- Joins a bought injection valve to the tube that carries it, and keeps the valve from turning when its motor switches it.
- Both ends are round, 18 mm in diameter, and meet face to face. The tube is 26 long.
- On the valve's side the 18 diameter is only 7 long; then the body widens to 28.
- Torque between valve and tube: up to 2 N m, either way, at every injection.
- Two thin pins run parallel to the valve, 36 from its axis.
- Solvents, buffers and dilute acids drip here.
- A service engineer must be able to turn the valve to line up its ports, then fix it. 500 a year.

The valve has to be set at any angle, which rules out a key or cross pin. A split clamping collar grips both ends at once and needs no machining on the bought valve.

It is 14 long, so 7 grips the valve's short boss and 7 the tube. The bore is 18, the outside 30. One slit, 1 wide, is drawn together by an M3 screw at a radius of 12, in the middle of the 6 thick wall. The screw's head lies in a counterbore.

With 1 kN in the screw, and the collar hinging opposite the slit, each half presses with about 2 kN. At a friction of 0.15 that holds 2 x 0.15 x 2,000 x 0.009 = 5.4 N m, or 2.7 N m on each end against the 2 N m asked.

Stainless steel stands drips that are wiped off. The ring is turned and bored from bar, then counterbored and slit on the mill.

The part in CadQuery (millimetres):

```python
"""Valve collar."""

import cadquery as cq

STANDOFF_D = 18
STANDOFF_L = 26
COLLAR_D = 30
COLLAR_L = 14
COLLAR_SLIT = 1

# M3 x 10 cap screw
SCREW_D = 3
SCREW_X = 12
GRIP = 3.5
CLEARANCE = 3.4
COUNTERBORE = 6

# it grips the standoff and the valve's boss together
collar = (
    cq.Workplane("XY", origin=(0, 0, STANDOFF_L))
    .circle(COLLAR_D / 2)
    .circle(STANDOFF_D / 2)
    .extrude(COLLAR_L / 2, both=True)
)
slit = cq.Workplane("XY", origin=(0, 0, STANDOFF_L)).box(
    COLLAR_D, COLLAR_SLIT, COLLAR_L, centered=(False, True, True)
)
collar = collar.cut(slit)

# The screw enters from the back and runs to the front, across the slit
back = cq.Workplane("XZ", origin=(SCREW_X, COLLAR_D / 2, STANDOFF_L))
slit_middle = cq.Workplane("XZ", origin=(SCREW_X, 0, STANDOFF_L))
head = back.circle(COUNTERBORE / 2).extrude(COLLAR_D / 2 + COLLAR_SLIT / 2 - GRIP)
shank = back.circle(CLEARANCE / 2).extrude(COLLAR_D / 2)
thread = slit_middle.circle(SCREW_D / 2).extrude(COLLAR_D / 2)
collar = collar.cut(head).cut(shank).cut(thread)

result = collar
```
